- Upper clamp plate over a quadcopter's arms, and floor of its electronics bay.
- Origin at the controller stack's centre; y to the tail; mm.
- Six M3 press nuts with 4.2 mm knurled shanks, 1.5 mm long, pushed in from above at (±24.3, -17.8), (±9, -19.5) and (±20.7, 19.4).
- Standoff screws, M3: (±15, 30.3) and (±16.2, 78).
- Fixed 3 mm dowels rise at (±5, 0); the plate must lift on them while arms slide in below.
- Controller: 20 and 30.5 mm squares, M3, about the origin.
- Video unit about (0, 52.5): squares of 30.5 mm in M3, 25.5 and 20 mm in M2. It runs warm.
- Motor leads arrive along the front arms and need tying down.
- Rear motors lift 16 N each, about 107 mm from the nuts at (±20.7, 19.4). 500 a year, in a shop that routs sheet and moulds plastics.

A rear arm puts 16 × 107 = 1.7 N m into its clamp, and this plate holds the nuts, so it needs a full ring of sheet round each one. That gives it two pairs of ears, with a narrower tail behind them for the video unit.

Phenolic laminate of 2.5 mm takes the nuts' 1.5 mm shanks with 1 mm to spare below, so they never touch the arms. Their holes are 4.2 mm, for the knurl to cut into. The dowel holes are 3.1 mm on 3 mm pins: close enough to locate, loose enough to lift.

All three video patterns are drilled round one centre. Three windows under that unit let air at it and save mass.

A 2.5 mm cable tie round each front arm, just outside its ear, holds the motor leads. The plate has no tie slots of its own: beside the front ears they would lie wholly over the front arms' roots, 5.5 mm of solid sheet clamped against this plate, and no tie could pass.

CAD program (CadQuery, mm):

```python
"""Rear bottom plate."""

import math

import cadquery as cq

BOTTOM_T = 2.5
M2_CLEAR = 2.2
M3_CLEAR = 3.2
NUT_SEAT = 4.2
CONTROLLER_SQUARES = (20, 30.5)  # flight controller and speed controller, M3, about the origin
VIDEO_Y = 52.5
VIDEO_SQUARES = ((30.5, M3_CLEAR), (25.5, M2_CLEAR), (20, M2_CLEAR))  # video unit
DOWEL = (5, 0)
DOWEL_CLEAR = 3.1
FRONT_EAR_NUT, REAR_EAR_NUT = (24.3, -17.8), (20.7, 19.4)
INNER_NUT = (9, -19.5)  # second screw of a front arm
WAIST_POST = (15, 30.3)
TAIL_POST = (16.2, 78)
REAR_PLATE = [(0, -25, 20), (15, -23.2, 8), (23, -25.6, 7), (30.4, -22.5, 6), (30.4, -14.3, 6), (24.5, -8.3, 12), (21.3, 1, 18), (22.5, 10.5, 12),
              (27.6, 18.5, 7), (24, 25.5, 8), (19.4, 29, 5), (19.4, 36, 8), (17.8, 41, 8), (17.8, 65.5, 6), (19.8, 70, 6), (20.2, 82.5, 4), (0, 84, 20)]
REAR_PLATE_KITE = [(0, 53.5, 1.2), (7.2, 68.4, 1), (0, 71.8, 2)]
REAR_PLATE_VENT = [(3.2, 45.6, 1), (12.4, 45.6, 1.2), (12.4, 60.5, 1.2)]


def outline(corners):
    """A closed outline through (x, y, radius) corners."""
    points = [cq.Vector(x, y, 0) for x, y, _ in corners]
    wire = cq.Workplane("XY")
    for i, (_, _, r) in enumerate(corners):
        corner = points[i]
        back = (points[i - 1] - corner).normalized()
        ahead = (points[(i + 1) % len(points)] - corner).normalized()
        half_angle = back.getAngle(ahead) / 2
        setback = r / math.tan(half_angle)
        start = corner + back * setback
        middle = corner + (back + ahead).normalized() * (r / math.sin(half_angle) - r)
        end = corner + ahead * setback
        wire = wire.lineTo(start.x, start.y) if i else wire.moveTo(start.x, start.y)
        wire = wire.threePointArc((middle.x, middle.y), (end.x, end.y))
    return wire.close()


def left(corners):
    return [(-x, y, r) for x, y, r in corners[::-1]]


def whole(half):
    """The corners of a symmetric outline, from its right half."""
    return half + left([c for c in half if c[0]])


def pairs(*places):
    return [(side * x, y) for x, y in places for side in (1, -1)]


def square(pitch, y=0):
    return pairs((pitch / 2, y - pitch / 2), (pitch / 2, y + pitch / 2))


STACK_HOLES = [place for pitch in CONTROLLER_SQUARES for place in square(pitch)]
NUTS = pairs(FRONT_EAR_NUT, REAR_EAR_NUT, INNER_NUT)

part = outline(whole(REAR_PLATE)).extrude(BOTTOM_T)
for window in (whole(REAR_PLATE_KITE), REAR_PLATE_VENT, left(REAR_PLATE_VENT)):
    part = part.cut(outline(window).extrude(BOTTOM_T))

part = (
    part.faces(">Z").workplane(origin=(0, 0, BOTTOM_T))
    .pushPoints(NUTS).hole(NUT_SEAT)
    .pushPoints(pairs(DOWEL)).hole(DOWEL_CLEAR)
    .pushPoints(STACK_HOLES + pairs(WAIST_POST, TAIL_POST)).hole(M3_CLEAR)
)
for pitch, d in VIDEO_SQUARES:
    part = part.pushPoints(square(pitch, VIDEO_Y)).hole(d)

result = part
```
